A toy robot dinosaur has a round silver cap on the outside of each leg, which looks like the end of a pivot. It carries no load beyond a child's fingers picking at it.

Requirements, measured from the flat seat in the leg:
- The seat is 12.3 mm across.
- A plain 8.0 mm hole runs from its middle through 4 mm of plastic into the closed leg. Nothing can be reached from behind.
- The cap covers the hole and hides its edge.
- It stands at most 3.5 mm above the seat, to stay within the width of the foot below.
- No edge that a fingernail can lift, and nothing sharp.
- Indoor use.
- 400,000 a year.

The leg is closed when the cap goes on, so it has to hold from outside: a stem glued into the hole. ABS takes the silver colour and glues well.

The stem is 7.8 mm across, which leaves 0.1 mm all round for glue, and 3.6 mm long, so it ends inside the 4 mm hole. Its end has a 0.3 mm chamfer to find the hole.

The head is 12 mm across and 1.2 mm thick, with a 0.7 mm round on its edge that gives a fingernail little to catch. A solid stem would sink the visible face as it cooled. It is therefore cored from below to 5.4 mm, right up to the head, which leaves walls of about 1.2 mm everywhere. The mould parts under the head and needs no slide.

The part in build123d (millimetres):

```python
"""Leg cap."""

import math
from build123d import *

LEAST_DRAFT = 0.7
CAP_D = 12
CAP_STEM = 8


def tan(degrees):
    return math.tan(math.radians(degrees))


def post(x, y, d, z0, z1, draft=LEAST_DRAFT):
    """A round post of diameter d at z0, which narrows by the draft toward z1."""
    plane, high = Plane((x, y, z0), x_dir=(1, 0, 0), z_dir=(0, 0, z1 - z0)), abs(z1 - z0)
    return Solid.make_cone(d / 2, d / 2 - tan(draft) * high, high, plane) if draft else Solid.make_cylinder(d / 2, high, plane)


with BuildPart() as cap:
    Cylinder(CAP_D / 2, 1.2, align=(Align.CENTER, Align.CENTER, Align.MIN))
    fillet(cap.edges().sort_by(Axis.Z)[-1], 0.7)
    add(post(0, 0, CAP_STEM - 0.2, 0, -3.6, 0))      # glued into the leg
    chamfer(cap.edges().sort_by(Axis.Z)[0], 0.3)
    add(post(0, 0, CAP_STEM - 2.6, -3.6, 0, 1), mode=Mode.SUBTRACT)

result = cap.part
```
